Carries a robot's electronics, 4.3 kg, above its motors; 200 a year. Datum: robot centre, x left, y rearward, mm.

- Rests on four M5-tapped pads, 22 square, at (±215, -40) and (±215, 210), welded to within 0.5.
- Keep clear of posts, 20 square, at (±215, 260), and of a mast foot ahead of y = -90.
- Below the pads' tops: the rails that carry them, x = ±205 to ±225 along the whole tray, and a beam between the posts, y = 250 to 270, all 6.35 down; chain tensioners' heads, 7 wide in x, at (245, 180) and (-245, 90), which rise to 10 down.
- Units, length x width at centre (* lengthwise along y): computer 190x150 (0,143); drivers* 120x76 (±160,155); converters* 74x58 (±168,25); contactors* 64x40 (-228,16), (-228,150); relay* 150x36 (230,88); fuses 80x40 (-76,36), 92x40 (59,-36); switch 130x56 (60,33); amplifier 60x36 (160,-46); inertial 36x36 (-160,-46); sonar 130x40 (-39,258); guard 50x40 (79,258); release 48x32 (-156,254).
- M4 lugs: length + 12 apart; computer and drivers have two rows, width - 24 apart.
- Board 110x64 (-55,-28), M3 on 102x56.
- Units warm up, and are changed from above.

Everything is to be changed from above, so the tray holds its own threads: 38 clinch nuts for M4, and four standoffs for the board. 1.52 mm 5052 sheet takes them, is light, and needs only laser cutting and two folds.

The sheet is 504 mm wide and ends at y = 232, short of the posts. A tongue from x = -196 to 120 runs on between them to y = 282 and carries the three rearmost units. The side edges, which overhang the pads, are folded down. The pad holes are 6.6 mm for M5 screws, which absorbs the welded pads' error.

Under the twelve larger units the sheet is cut away, 20 mm smaller than each case, so that air reaches their undersides.

The weak point is stiffness across the pads. The uncut sheet alone would sag 5 × 42 × 430³ / (384 × 70,000 × 88) = 7 mm. It relies on the screwed-down cases, so the sag is to be measured. At the tongue it must stay under 3.9 mm: the beam lies 6.35 mm below the sheet, and M4x6 screws through 2 mm lugs reach 6 - 2 - 1.52 = 2.5 mm down.

CAD program (build123d, mm):

```python
"""Tray."""

from math import radians, tan
from build123d import *

def pair(pitch, x=0, y=0):
    return [(x - pitch / 2, y), (x + pitch / 2, y)]


def four(dx, dy, x=0, y=0):
    return pair(dx, x, y - dy / 2) + pair(dx, x, y + dy / 2)


LEAF_T = 0.38
WALL_T = 0.91
SKIN_T = 1.21
PANEL_T = 1.52
TOWER_T = 1.9
BRACKET_T = 2.28
PLATE_T = 3.04
HEAVY_T = 4.76
BEND_R = {LEAF_T: 2, WALL_T: 1.2, SKIN_T: 1.5, PANEL_T: 2, TOWER_T: 2, BRACKET_T: 2.5, PLATE_T: 4, HEAVY_T: 6}
CLEAR = {2: 2.4, 3: 3.4, 4: 4.5, 5: 5.5, 6: 6.6, 8: 9}  # ISO 273 medium
CLINCH_HOLE = {3: 4.2, 4: 5.4, 6: 8.7}
RAIL_X = 215
TRAY_HALF_W = 252
TRAY_Y = (-70, 232)
TRAY_BOLTS = four(2 * RAIL_X, 250, 0, 85)
TONGUE_X, TONGUE_Y = (-196, 120), 282
PLUGS = {"Power plug": (21, 10, 10, 18, 6, 9, "two-pole plug 90 A, size XT90"),
         "Charge plug": (15.5, 8, 8, 14, 4, 5, "two-pole plug 60 A, size XT60"),
         "Motor plug": (18, 12, 10, 16, -3, 8, "six-pole motor and brake plug 23 A"),
         "Plug 48 V": (11, 6, 7, 10, -3, 3, "two-pole plug 20 A, key A"),
         "Plug 24 V": (11, 6, 7, 10, 0, 3, "two-pole plug 20 A, key B"),
         "Plug 12 V": (11, 6, 7, 10, 3, 3, "two-pole plug 20 A, key C"),
         "Network plug": (11.7, 8, 10, 12, 0, 3, "Ethernet plug RJ45"),
         "Encoder plug": (14, 6, 6, 10, 4, 3, "fourteen-pole encoder plug 1 A"),
         "Safety plug": (14, 7, 6, 10, -4, 3, "coded six-pole plug 5 A"),
         "Probe plug": (7, 5, 5, 8, 0, 1, "two-pole plug 2 A for an ultrasonic probe"),
         "Coaxial plug": (8, 8, 8, 10, 0, 3, "coaxial plug FAKRA C"),
         "Micro plug": (5, 2.6, 4, 6, 1, 0.5, "keyed eight-pole micro plug 1 A, 7.4 x 5"),
         "Plug": (9, 7, 5, 9, 2, 3, "keyed signal plug 1 A")}
POWER_PLUG, CHARGE_PLUG, MOTOR_PLUG, PLUG_48, PLUG_24, PLUG_12, NETWORK_PLUG, ENCODER_PLUG, SAFETY_PLUG, PROBE_PLUG, COAXIAL_PLUG, MICRO_PLUG, SIGNAL_PLUG = PLUGS
UNITS = {"Computer": (190, 150, 62, [(0, 143, 0)], 14, {"supply": PLUG_24} | dict.fromkeys(("inertial", "base board", "driver 0", "sonar", "battery"), SIGNAL_PLUG)
                      | {"network": NETWORK_PLUG} | dict.fromkeys(("driver 1", "relay", "amplifier"), SIGNAL_PLUG)),
         "Servo driver": (120, 76, 36, [(-160, 155, 90), (160, 155, -90)], 8,
                          {"bus": SIGNAL_PLUG, "encoder": ENCODER_PLUG, "supply": POWER_PLUG, "motor": MOTOR_PLUG, "relay": SAFETY_PLUG, "release": PLUG_24}),
         "Converter 24 V": (74, 58, 32, [(-168, 25, 90)], 7, {"in": PLUG_48, "relay": PLUG_24, "computer": PLUG_24}),
         "Converter 12 V": (74, 58, 32, [(168, 25, -90)], 7, {"in": PLUG_48, "out": PLUG_12}),
         "Contactor": (64, 40, 50, [(-228, 16, 90), (-228, 150, 90)], 0, {"in": POWER_PLUG, "coil": SAFETY_PLUG, "out 0": POWER_PLUG, "out 1": POWER_PLUG}),
         "Safety relay": (150, 36, 60, [(230, 88, -90)], 0, dict.fromkeys(("stop", "key", "reset", "driver 0", "driver 1", "coil 1", "coil 0", "edge"), SAFETY_PLUG)
                          | {"computer": SIGNAL_PLUG, "supply": PLUG_24, "head in": PLUG_12, "head out": PLUG_12}),
         "Fuse block": (80, 40, 30, [(-76, 36, 0)], 0, {"out": POWER_PLUG, "24 V": PLUG_48, "in": POWER_PLUG, "12 V": PLUG_48}),
         "Fuse block 12 V": (92, 40, 30, [(59, -36, 0)], 0, dict.fromkeys(("base board", "router", "sonar", "switch", "mast", "head motors", "amplifier", "in"), PLUG_12)),
         "Network switch": (130, 56, 28, [(60, 33, 0)], 0, {"supply": PLUG_12} | dict.fromkeys(range(1, 10), NETWORK_PLUG)),
         "Amplifier": (60, 36, 22, [(160, -46, 0)], 0, {"supply": PLUG_12} | dict.fromkeys(("in", 0, 1), SIGNAL_PLUG)),
         "Inertial unit": (36, 36, 20, [(-160, -46, 0)], 0, {"antenna": COAXIAL_PLUG, "computer": SIGNAL_PLUG}),
         "Sonar controller": (130, 40, 24, [(-39, 258, 180)], 0, {"supply": PLUG_12, "computer": SIGNAL_PLUG} | dict.fromkeys((3, 2, 4, 5, 6, 7, 1, 0), PROBE_PLUG)),
         "Charge guard": (50, 40, 24, [(79, 258, 180)], 0, {"out": CHARGE_PLUG, "in": CHARGE_PLUG}),
         "Release block": (48, 32, 16, [(-156, 254, 180)], 0, dict.fromkeys(("key", "stop", "driver 1", "driver 0"), PLUG_24))}
LUG_L = 12
BASE_BOARD_AT = (-55, -28)
BASE_BOARD_SCREWS = four(102, 56)
ADD = Mode.ADD
CUT = Mode.SUBTRACT
X, Y, Z = Vector(1, 0, 0), Vector(0, 1, 0), Vector(0, 0, 1)
CENTRE = [(0, 0)]


def at(x=0, y=0, z=0, normal=Z, across=None):
    """A work plane. Its first axis is x, or y on planes that face sideways."""
    normal = Vector(normal).normalized()
    across = across or (Y if abs(normal.X) > 0.99 else X)
    return Plane((x, y, z), across - normal * across.dot(normal), normal)


def outline(corners):
    """A sketch through corners (x, y) or (x, y, radius)."""
    if sum(a[0] * b[1] - b[0] * a[1] for a, b in zip(corners, corners[1:] + corners[:1])) < 0:
        corners = corners[::-1]
    with BuildSketch() as sketch:
        Polygon(*[c[:2] for c in corners], align=None)
        for x, y, r in (c for c in corners if len(c) > 2 and c[2]):
            fillet(sketch.vertices().sort_by_distance((x, y, 0))[0], r)
    return sketch.sketch


def oblong(w, h, r=0, x=0, y=0):
    return outline([(x + i * w / 2, y + j * h / 2, r) for i, j in ((-1, -1), (1, -1), (1, 1), (-1, 1))])


def prism(sketch, plane, depth, mode=ADD):
    extrude(plane * sketch, depth, dir=plane.z_dir, mode=mode)


def bosses(plane, d, height, spots=CENTRE, mode=ADD):
    with Locations(*[plane.location * Pos(*s) for s in spots]):
        Cylinder(d / 2, height, align=(Align.CENTER, Align.CENTER, Align.MIN), mode=mode)


def holes(plane, d, depth, spots=CENTRE):
    bosses(plane.offset(-depth), d, depth, spots, CUT)


def windows(plane, w, h, r, depth, spots=CENTRE):
    for spot in spots:
        prism(oblong(w, h, r, *spot), plane, -depth, CUT)


class Facet:
    """One flat of a folded sheet, by the sharp corners (x, y, z) or (x, y, z, radius) of its face."""

    def __init__(self, corners):
        self.points = [Vector(*c[:3]) for c in corners]
        self.radii = [c[3] if len(c) > 3 else 0 for c in corners]
        self.sides = list(zip(self.points, self.points[1:] + self.points[:1]))
        self.ways = [(b - a).normalized() for a, b in self.sides]
        self.normal = sum((a.cross(b) for a, b in self.sides), Vector()).normalized()
        self.setbacks = [0] * len(corners)
        self.bends = {}

    def meets(self, other):
        """The numbers of the two sides along which the facets are joined."""
        for i, (a, b) in enumerate(self.sides):
            for j, ends in enumerate(other.sides):
                along = sorted((p - a).dot(self.ways[i]) for p in ends)
                if all((p - a).cross(self.ways[i]).length < 1e-4 for p in ends) and min(along[1], (b - a).length) - max(along[0], 0) > 1:
                    return i, j

    def corner(self, k):
        """Corner k, drawn back to where the bends begin."""
        k %= len(self.points)
        u, v = self.ways[k - 1], self.ways[k]
        return self.points[k] + (v * self.setbacks[k - 1] - u * self.setbacks[k]) / u.cross(v).dot(self.normal)

    def corners(self):
        """The flat's outline. Where it is wider than a bend, its corner is relieved."""
        for k, r in enumerate(self.radii):
            p, before, after = self.corner(k), self.bends.get((k - 1) % len(self.radii)), self.bends.get(k)
            if before and (before[1] - p).length > 1e-4:
                yield before[1], 0
                p = p if after else p + self.ways[k] * 2
            if after and (after[0] - self.corner(k)).length > 1e-4:
                if not before:
                    yield p - self.ways[k - 1] * 2, 0
                p = after[0]
            yield p, r


def folded(faces, t, outward, r=None):
    """Sheet of thickness t behind the faces, bent wherever a face shares a side with an earlier one."""
    r, facets, bends = r or BEND_R[t], [], []
    for corners in faces:
        facet = Facet(corners)
        parent = next((f for f in facets if f.meets(facet)), None)
        if parent:
            i, j = parent.meets(facet)
            facet = Facet(corners[::-1]) if parent.ways[i].dot(facet.ways[j]) > 0 else facet
            i, j = parent.meets(facet)
            angle = parent.normal.get_angle(facet.normal)
            convex = parent.normal.cross(facet.normal).dot(parent.ways[i]) > 0
            parent.setbacks[i] = facet.setbacks[j] = (r + t * convex) * tan(radians(angle / 2))
            bends.append((parent, i, facet, j, angle, convex))
        elif facet.normal.dot(outward) < 0:
            facet = Facet(corners[::-1])
        facets.append(facet)
    for parent, i, child, j, angle, convex in bends:
        way = parent.ways[i]
        start = max(parent.corner(i).dot(way), child.corner(j + 1).dot(way))
        end = min(parent.corner(i + 1).dot(way), child.corner(j).dot(way))
        parent.bends[i] = [parent.corner(i) + way * (u - parent.corner(i).dot(way)) for u in (start, end)]
        child.bends[j] = [child.corner(j) + way * (u - child.corner(j).dot(way)) for u in (end, start)]
        root = Plane(parent.bends[i][0], way, way.cross(parent.normal))
        axis = Axis(root.origin - parent.normal * (r + t), way) if convex else Axis(root.origin + parent.normal * r, -way)
        revolve(root * oblong(end - start, t, 0, (end - start) / 2, -t / 2), axis, angle)
    for facet in facets:
        plane = Plane(facet.points[0], facet.ways[0], facet.normal)
        prism(outline([(*tuple(plane.to_local_coords(p))[:2], radius) for p, radius in facet.corners()]), plane, -t)


def unit_screws(name):
    length, width = UNITS[name][:2]
    return four(length + LUG_L, width - 24) if width > 70 else pair(length + LUG_L)


def unit_places(name):
    return [Pos(x, y, PANEL_T) * Rot(0, 0, turn) for x, y, turn in UNITS[name][3]]


TRAY_SCREWS = [tuple((place * Pos(*spot)).position)[:2] for name in UNITS for place in unit_places(name) for spot in unit_screws(name)]

w, (y0, y1), (x0, x1) = TRAY_HALF_W, TRAY_Y, TONGUE_X
with BuildPart() as p:
    folded([[(-w, y1, PANEL_T), (-w, y0, PANEL_T), (w, y0, PANEL_T), (w, y1, PANEL_T), *[(x, y, PANEL_T, 6) for x, y in ((x1, y1), (x1, TONGUE_Y), (x0, TONGUE_Y), (x0, y1))]],
            *[[(x, y0, PANEL_T), (x, y1, PANEL_T), (x, y1, -16, 4), (x, y0, -16, 4)] for x in (-w, w)]], PANEL_T, Z)
    top = at(z=PANEL_T)
    holes(top, CLEAR[6], PANEL_T, TRAY_BOLTS)
    holes(top, CLINCH_HOLE[4], PANEL_T, TRAY_SCREWS)
    holes(at(*BASE_BOARD_AT, PANEL_T), CLINCH_HOLE[3], PANEL_T, BASE_BOARD_SCREWS)
    for name, (length, width, *_) in UNITS.items():  # air under the larger units
        for place in unit_places(name) if length > 60 and width > 30 else ():
            windows(Plane(place), length - 20, width - 20, 8, PANEL_T)

result = p.part
```
